This is the back of a 160 mm ball-shaped robot. Datum: ball centre, z out of the face, y up; the robot stands with z 30° above level.

- Front half: a rebate at z = 0, 3.3 deep, 157.1 across its floor, tapered 5°.
- Four posts, 7 across, end at z = -16 at (±54, 36) and (±50, -33); 2.9 mm screws enter from behind.
- Micro-USB socket: mouth 8.0 x 2.9 at (0, -27), facing back, 6 high on a board with 2.2 mm screws at (±13, -23.5). The board reaches up to y = -9.5, and its lead plugs in from inside at (0, -13.5). Plug grip 10.6 x 7.
- Feet, measured upright from the ball's centre: wedge spigots start 30.7 out, run from 4.8 ahead to 15.6 behind, top 66 below. Sides slope 5°, backs 27° from level. Vertical 2.9 mm screws 37.5 out, 1.5 and 11.5 behind.
- Ribbon tag: 15 wide, two plies, 3.1 mm eyes, leaving the seam 43° below +x; 70 N pull.

3,000 a year at low cost.

I mould it in ABS, 2.5 mm thick, drawn along z. Screw wells, port and foot pockets then all form without slides. The foot-screw holes lie 60° off that pull, so they are drilled afterwards in a jig, which is cheaper than slides.

A flat 68 mm across gives the plug a square face. The socket sits in a sleeve of 8.3 x 3.1 mm, so the shell takes a plug's leverage and not the solder joints. A recess of 19 x 9 mm clears the grip.

The screws go down wells 8 mm wide, which pass their 5.5 mm heads. Each well ends in a funnel that finds its post. The upper and lower pairs are spaced differently, so the back fits only one way up.

The tag hooks on a 3.2 mm post, tied to the wall by a short rib in line with the pull. A notch 1.1 mm deep lets the ribbon out and holds its plies down.

The model, in CadQuery:

```python
"""Rear shell."""

import math
import cadquery as cq

BALL_R = 80
CENTRE_Z = 92  # above the table
LEAN = 30  # screen and seam, back from the vertical
WALL = 2.5
DRAFT = 1
RIB_DRAFT = 0.5
RIB = 1.1  # at its tip
LIP_H = 3
LIP_T = 0.9
LIP_TAPER = 5
ROOT_ROUND = 0.6
LEAD_IN = 0.6  # chamfer at the inner mouth of the socket's sleeve
INNER_R = BALL_R - WALL
FLAT_D = 68
FLAT_Z = -math.sqrt(BALL_R**2 - (FLAT_D / 2) ** 2)
WELLS = [(side * x, y) for x, y in ((54, 36), (50, -33)) for side in (-1, 1)]  # unlike pairs: the back fits one way only
WELL_D, WELL_WALL = 8, 1.8
PORT_Y = -27
PORT_RECESS_W, PORT_RECESS_H, PORT_RECESS_DEEP = 19, 9, 1  # clears the 10.6 x 7 grip of a micro-USB plug
PORT_W, PORT_H = 8.3, 3.1  # 0.1 over and under the socket's flared mouth: the case takes a plug's leverage
PORT_SLEEVE_T, PORT_SLEEVE_H = 1.4, 3
TAG_ANGLE = -43  # round the seam, from +x
TAG_W = 15
TAG_POST_R = 72.5
TAG_POST_D = 3.2
TAG_NOTCH = 1.1  # keeps the two plies down on the post
SEAT_X, SEAT_FRONT, SEAT_BACK, SEAT_Z = 30.5, -5, 16, 26  # ceiling of the pocket that keys the left foot, from the table's origin
SEAT_DRAFT = 5
SEAT_RAMP = LEAN - 3
FOOT_SCREW_X, FOOT_SCREW_YS = 37.5, (1.5, 11.5)
CLEAR_D = 3.4
SMALL_L = 6.5
SMALL_PILOT_D = 1.75
SMALL_BOSS_D = 4.6
TRAY_T = 2
POST_D = 7
POST_Z = -16
POST_PLAY = 0.6
POST_SEAT = 2
PORT_BOARD_H = 22
PORT_BOARD_Y = -20.5
PORT_HOLES = [(-13, -3), (13, -3)]
USB_L = 6
PORT_BOARD_Z = FLAT_Z + PORT_RECESS_DEEP + 0.2 + USB_L  # the face that carries it
HEAD = cq.Location((0, 0, CENTRE_Z), (1, 0, 0), 90 - LEAN)
FOOT_SCREWS = [(side * FOOT_SCREW_X, y) for side in (1, -1) for y in FOOT_SCREW_YS]


def slope(degrees):
    return math.tan(math.radians(degrees))


def peg(x, y, d, tip, root, draft=DRAFT):
    """A round boss or core pin along z: d across at its tip, growing by the draft toward its root."""
    way, long = math.copysign(1, root - tip), abs(root - tip)
    place = (x, y, tip), (0, 0, way)
    if draft:
        return cq.Solid.makeCone(d / 2, d / 2 + long * slope(draft), long, *place)
    return cq.Solid.makeCylinder(d / 2, long, *place)


def pilot(x, y, d, mouth, floor):
    """The cored hole in which a screw forms its thread."""
    return peg(x, y, d, mouth, floor, -RIB_DRAFT)


def rib(a, b, tip, root):
    """A drafted rib along z between the points a and b."""
    run = cq.Vector(*b) - cq.Vector(*a)
    across = cq.Vector(-run.y, run.x, 0)
    half = RIB / 2 + abs(root - tip) * slope(RIB_DRAFT)
    return (
        cq.Workplane(cq.Plane((*a, tip), across, run))
        .polyline([(RIB / 2, 0), (half, root - tip), (-half, root - tip), (-RIB / 2, 0)])
        .close()
        .extrude(run.Length)
    )


def outward(x, y, r):
    """The point at radius r on the ray through x, y."""
    return x * r / math.hypot(x, y), y * r / math.hypot(x, y)


def half_ball(r, floor):
    """The ball's half below the seam, cut flat at the height floor."""
    return (
        cq.Workplane("XY")
        .sphere(r, angle1=math.degrees(math.asin(floor / r)), angle2=0)
        .rotate((0, 0, 0), (0, 0, 1), -90)
    )


def port_block(w, h, r, z, amount, taper=0):
    """A block with rounded corners on the port's axis, from the height z."""
    outline = cq.Sketch().rect(w, h).vertices().fillet(r)
    return cq.Workplane("XY", origin=(0, PORT_Y, z)).placeSketch(outline).extrude(amount, taper=taper)


def foot_seat(more=0.0):
    """The wedge that keys the left foot in the ball, as it stands over the table, so much wider and higher"""
    def level(down):
        x0, y0 = (v - more - down * slope(SEAT_DRAFT) for v in (SEAT_X, SEAT_FRONT))
        y1 = SEAT_BACK + more + down / slope(SEAT_RAMP)
        z = SEAT_Z + more - down
        return cq.Wire.makePolygon([(x0, y0, z), (BALL_R, y0, z), (BALL_R, y1, z), (x0, y1, z)], close=True)

    return cq.Solid.makeLoft([level(SEAT_Z / 2 + more), level(0)], True)


def both_seats(wall=0.0):
    """The seats of both feet, in the head's frame."""
    left = foot_seat(wall)
    return cq.Compound.makeCompound([left, left.mirror("YZ")]).moved(HEAD.inverse)


def tag_notch():
    """The tag's way through the seam."""
    return (
        cq.Workplane("XY")
        .box(2 * WALL, TAG_W + 0.6, 2 * LIP_H, centered=(True, True, False))
        .translate((BALL_R - WALL / 2, 0, -TAG_NOTCH))
        .rotate((0, 0, 0), (0, 0, 1), TAG_ANGLE)
    )


def rear_skin():
    """The rear half as a solid, with its lip, wells, port and the pockets for the feet."""
    skin = (
        half_ball(BALL_R, FLAT_Z)
        .union(peg(0, 0, 2 * (INNER_R + LIP_T), LIP_H, 0, LIP_TAPER))  # lip
        .edges(">Z")
        .chamfer(0.3)
    )
    for x, y in WELLS:
        skin = skin.cut(peg(x, y, WELL_D, POST_Z - TRAY_T, FLAT_Z))
        skin = skin.cut(peg(x, y, CLEAR_D, POST_Z + 1, POST_Z - TRAY_T, 0))
    return (
        skin.cut(port_block(PORT_RECESS_W, PORT_RECESS_H, 1.5, FLAT_Z, PORT_RECESS_DEEP, 10))
        .cut(port_block(PORT_W, PORT_H, 0.4, FLAT_Z, WALL + PORT_SLEEVE_H - LEAD_IN))
        .cut(both_seats())
        .cut(tag_notch())
    )


def rear_room():
    """The rear half's hollow, round its wells, bosses and ribs"""
    post = outward(math.cos(math.radians(TAG_ANGLE)), math.sin(math.radians(TAG_ANGLE)), TAG_POST_R)
    room = (
        half_ball(INNER_R, FLAT_Z + WALL)
        .union(peg(0, 0, 2 * INNER_R, 0, LIP_H + 1))
        .cut(both_seats(WALL))
    )
    for x, y in WELLS:
        room = (
            room.cut(peg(x, y, WELL_D + 2 * WELL_WALL, POST_Z + POST_SEAT, FLAT_Z))
            .cut(rib((x, y), outward(x, y, BALL_R), POST_Z - TRAY_T, FLAT_Z + 20))
            .union(peg(x, y, POST_D + POST_PLAY, POST_Z, POST_Z + POST_SEAT + 1, 15))  # a funnel finds the post
        )

    # the socket's sleeve and its lead-in
    mouth = FLAT_Z + WALL + PORT_SLEEVE_H
    sleeve_w, sleeve_h = PORT_W + 2 * PORT_SLEEVE_T, PORT_H + 2 * PORT_SLEEVE_T
    room = room.cut(port_block(sleeve_w, sleeve_h, PORT_SLEEVE_T, mouth, -PORT_SLEEVE_H - 1, -DRAFT))
    room = room.union(port_block(PORT_W, PORT_H, 0.4, mouth - LEAD_IN, LEAD_IN, -45))

    for x, y in PORT_HOLES:
        room = (
            room.cut(peg(x, PORT_BOARD_Y + y, SMALL_BOSS_D, PORT_BOARD_Z, FLAT_Z))
            .edges(cq.selectors.NearestToPointSelector((x, PORT_BOARD_Y + y, FLAT_Z + WALL)))
            .fillet(ROOT_ROUND)
            .union(pilot(x, PORT_BOARD_Y + y, SMALL_PILOT_D, PORT_BOARD_Z, PORT_BOARD_Z - SMALL_L + 1))
            .cut(peg(x, PORT_BOARD_Y + PORT_BOARD_H / 2 - 2.5, 2.4, PORT_BOARD_Z, FLAT_Z))  # bears the push on the lead's plug
        )
    return (
        room.cut(peg(*post, TAG_POST_D, LIP_H - 0.5, FLAT_Z / 2, RIB_DRAFT))
        .cut(rib(post, outward(*post, BALL_R), -TAG_NOTCH, FLAT_Z / 2))
    )


shell = rear_skin().cut(rear_room())
for x, y in FOOT_SCREWS:  # drilled after moulding
    shell = shell.cut(peg(x, y, CLEAR_D, SEAT_Z + WALL + 1, SEAT_Z - 1, 0).moved(HEAD.inverse))

result = shell
```
